Something has to close the rear of a gripper's air cylinder and stop the piston softly. Distances are from the body's rear face.

- A 28 mm circlip holds it from behind; the ring's front face is at 3.3 mm.
- The bore is 28 mm up to 3.8 mm, then ramps down to 27 mm by 5.2 mm and stays so to 8 mm, where it steps down to 26 mm. An air hole opens just beyond, at 8.25 mm, and must stay free.
- Seal: O-ring 24.5 x 1.5.
- A rubber ring, 17.6 x 11.4 x 1.5 mm, must stay on its front. The piston lands on it at 9.4 mm, and has a recess 13.5 mm wide and 1.5 mm deep in the middle.

Proof pressure is 10.5 bar. An unthrottled empty stroke may hit with an estimated 800 N. 2,000 a year, opened only for service.

Every feature is round, so the cap is turned from 6061-T6 bar and anodised. Proof pressure pushes it back with 1.05 x 573 = 600 N, so the 800 N blow governs. The weakest place is the 1.8 mm lip behind the O-ring groove, where that blow, taken 1.6 mm further out at the rim, gives about 30 MPa in bending.

The main diameter is 26.88 mm, a close fit in the 27 mm seat. A rim of 27.8 mm bears on the circlip. Forward, the cap can wander only 0.1 mm before its front meets the step to 26 mm; the rim stays clear of the ramp. The groove's floor at 24.6 mm squeezes the O-ring 20%.

The disc is 4.6 mm thick and ends at 7.9 mm, short of the air hole. From it rises an 11.9 mm boss, as long as the rubber is thick, with a 12.7 mm bead at its end. The rubber stretches over the bead and stays behind it, and the bead enters the piston's recess without touching.

CAD program (OpenSCAD, mm):

```openscad
// End cap. z runs forward from its rear face, which lies 3.3 mm ahead of the body's rear face.

$fn = 96;

LEAD = 0.5;  // lead-in where a seal or a press fit passes
BORE_D = 25;
RELIEF_D = BORE_D + 2 * LEAD;
SEAT_D = RELIEF_D + 2 * LEAD;
MOUTH_D = SEAT_D + 2 * LEAD;
GUIDE_D = 12;
BUMPER_T = 1.5;
ROD_D = GUIDE_D - 0.1;
CAP_D = SEAT_D - 0.12;
CAP_T = 4.6;
CAP_EDGE = 0.2;
CAP_RIM_D = MOUTH_D - 0.2;  // bears on the circlip
CAP_RIM_T = 0.5;
CAP_GROOVE_Z = 1.8;  // 20% squeeze
CAP_GROOVE_D = 24.6;
CAP_GROOVE_W = 2;
CAP_BOSS_D = ROD_D;  // the rear bumper sits on the boss, behind the bead
CAP_BEAD_D = 12.7;
CAP_BEAD_T = 0.8;

module section() {
    difference() {
        polygon([
            [0, 0],
            [CAP_RIM_D / 2, 0],
            [CAP_RIM_D / 2, CAP_RIM_T],
            [CAP_D / 2, CAP_RIM_T + (CAP_RIM_D - CAP_D) / 2],
            [CAP_D / 2, CAP_T - CAP_EDGE],
            [CAP_D / 2 - CAP_EDGE, CAP_T],
            [0, CAP_T]
        ]);
        translate([CAP_GROOVE_D / 2, CAP_GROOVE_Z])
            square([CAP_D, CAP_GROOVE_W]);
    }

    // Boss and bead for the bumper
    square([CAP_BOSS_D / 2, CAP_T + BUMPER_T + CAP_BEAD_T / 4]);
    translate([0, CAP_T + BUMPER_T])
        polygon([
            [0, 0],
            [CAP_BEAD_D / 2, 0],
            [CAP_BEAD_D / 2, CAP_BEAD_T - LEAD],
            [CAP_BEAD_D / 2 - LEAD, CAP_BEAD_T],
            [0, CAP_BEAD_T]
        ]);
}

rotate_extrude() section();
```
